A gauging head is driven by a 20 mm bore air cylinder whose barrel slides over a fixed piston. Eighty pistons a year are needed.

- The chamber is 61 mm long, and the barrel must travel at least 48 mm.
- A polyurethane bumper ring, 15 mm outside, 11.5 mm inside and 1 mm thick, goes on each face. Air must pass round it.
- The rod is 9.95 mm in diameter, with an M5 thread 13.5 mm deep in its end.
- Sealing is by an O-ring of 17 × 1.5 mm, which should be squeezed about 12 %.
- A filled-PTFE guide ring, 19.95 × 17 × 2.5 mm, must keep the piston off the brass bore.
- Pressure is 0.5 MPa from either side. The barrel's end can strike with 200 N.
- The air may be damp.

Length is the tight dimension. At 9 mm, with two 1 mm bumpers, the piston leaves 50 mm of travel in the 61 mm chamber.

Both grooves fit in that length. The O-ring groove has a 17.35 mm root, which leaves 1.325 mm for the 1.5 mm cord, a squeeze of 12 %. The guide ring has a 2.6 mm wide groove. The body is 19.6 mm across, so it clears the bore by 0.2 mm a side and only the O-ring and the PTFE touch.

A bored seat, 10 mm across and 3.5 mm deep, centres the rod. An M5 countersunk screw holds it from the other face; its 11.2 mm head stays inside the bumper ring. The screw's hole runs right through the piston, where the O-ring can't seal it, so the screw goes in with anaerobic sealant on its thread and under its head. This shuts the hole against the air and locks the screw.

The piston is turned from aluminium bar, with grooves and seat in one chucking so that they run true to each other. Bare 6061 withstands the damp air.

The part in CadQuery (millimetres):

```python
"""Piston."""

import cadquery as cq

CLEAR = {3: 3.4, 4: 4.5, 5: 5.5, 6: 6.6, 8: 9}
SUNK_HEAD = 2.24  # ISO 10642 head, in thread diameters
PISTON_D, PISTON_L, PISTON_EDGE, PILOT = 19.6, 9, 0.8, 3.5  # the rod's end stands in a bored seat
BAND, BAND_Z, BAND_GROOVE = (19.95, 17, 2.5), 6, 2.6  # the piston runs on this, clear of the bore
GROOVE_W = 2
PISTON_ROOT = 17.35
PISTON_RING_Z = 2.8
ROD_BORE = 10


def groove(d, root, middle, width=GROOVE_W):
    return cq.Workplane("XY", origin=(0, 0, middle - width / 2)).circle(d).circle(root / 2).extrude(width)


result = (
    cq.Workplane("XY")
    .circle(PISTON_D / 2)
    .extrude(PISTON_L)
    .edges("%CIRCLE")
    .chamfer(PISTON_EDGE)
    .cut(groove(PISTON_D, PISTON_ROOT, PISTON_RING_Z))
    .cut(groove(PISTON_D, BAND[1], BAND_Z, BAND_GROOVE))
    .faces(">Z")
    .workplane(origin=(0, 0, PISTON_L))
    .hole(ROD_BORE, PILOT)
    .faces(">Z")
    .edges(cq.selectors.RadiusNthSelector(0))
    .chamfer(0.3)
    .faces("<Z")
    .workplane(origin=(0, 0, 0))
    .cskHole(CLEAR[5], SUNK_HEAD * 5, 90)
)
```
